Welding current of 200 A leaves a turning table through a sprung copper-graphite brush, and this part guides the brush and insulates it from the steel head. Heights are from the underside of the head's 5 mm deck: the table's underside is at 39.5 mm, the brush (20 x 50 mm with its four upright edges chamfered 3 mm, 32 mm long when new, 10 mm of wear) presses up on it, and a 28 mm wide copper bar that seats the two springs lies at -20 mm; the deck has an opening of 28.6 x 58.6 mm with 6 mm corners, centred 66 mm from the table's axis, and M6 threads 36 mm to each side of its centre. A worm box 50 mm from the axis and a cheek at 96 mm limit the width, the springs push with 28 N in all, the brush runs warm amid dust and spatter, it must come out downward for replacement, and the machine is built 1,000 times a year.

The holder has to insulate, keep its shape beside a warm brush and guide it closely. Phenolic laminate does all three, as it does not melt, and it can be milled from plate without a mould at 1,000 a year.

A foot of 28 x 86 mm, 20 mm deep, bears on the deck from below, so holder and brush come out downward together. A nose of 28 x 58 mm passes up through the opening and puts 3.85 mm of laminate between brush and steel.

The nose ends 27 mm above the deck's underside, 12.5 mm short of the table. That guides 19.5 mm of a new brush and still 9.5 mm after 10 mm of wear.

The way is 20.3 x 50.3 mm, 0.15 mm clear on each flat side, which lets the brush slide without rocking much. It is 47 mm deep and is milled half from each end, with 3 mm corners left by a 6 mm cutter. These give the brush its 0.15 mm at the ends of its chamfers as well; 4.5 mm corners would overlap them by 0.05 mm, and the brush would bind.

The part in build123d (millimetres):

```python
"""Brush holder. z = 0 is the deck's underside; it comes out downward with its brush."""

from build123d import *

CLEAR = {3: 3.4, 4: 4.5, 5: 5.5, 6: 6.6, 8: 9, 10: 11}
BRUSH_T = 20
BRUSH_W = 50
HOLDER_T, HOLDER_W, HOLDER_H, NOSE_W, NOSE_H, HOLDER_SCREWS = 28, 86, 20, 58, 27, [(0, -36), (0, 36)]
CUT = Mode.SUBTRACT


def outline(points):
    """A polygon; a third number rounds that corner."""
    with BuildSketch(mode=Mode.PRIVATE) as sketch:
        Polygon(*[p[:2] for p in points], align=None)
        for x, y, r in (p for p in points if len(p) == 3):
            fillet(sketch.vertices().sort_by_distance((x, y, 0))[0], r)
    return sketch.sketch


def rect(x0, y0, x1, y1, *r):
    return [(x0, y0, *r), (x1, y0, *r), (x1, y1, *r), (x0, y1, *r)]


def oblong(w, h, *r):
    return rect(-w / 2, -h / 2, w / 2, h / 2, *r)


def prism(shape, z0, z1, at=((0, 0),), on=Plane.XY, mode=Mode.ADD):
    with BuildSketch(on.offset(z0)) as sketch:
        with Locations(*at):
            add(outline(shape) if isinstance(shape, list) else shape)
    extrude(sketch.sketch, z1 - z0, dir=on.z_dir, mode=mode)


def boss(d, z0, z1, at=((0, 0),), on=Plane.XY, mode=Mode.ADD):
    prism(Face(Wire.make_circle(d / 2)), z0, z1, at, on, mode)


def hole(d, z0, z1, at=((0, 0),), on=Plane.XY):
    boss(d, z0, z1, at, on, CUT)


BRUSH_WAY = oblong(BRUSH_T + 0.3, BRUSH_W + 0.3, 3)  # corners that clear the brush's 3 mm chamfers

with BuildPart() as holder:
    prism(oblong(HOLDER_T, HOLDER_W, 3), -HOLDER_H, 0)
    prism(oblong(HOLDER_T, NOSE_W, 6), 0, NOSE_H)
    prism(BRUSH_WAY, -HOLDER_H, NOSE_H, mode=CUT)
    hole(CLEAR[6], -HOLDER_H, 0, HOLDER_SCREWS)

result = holder.part
```
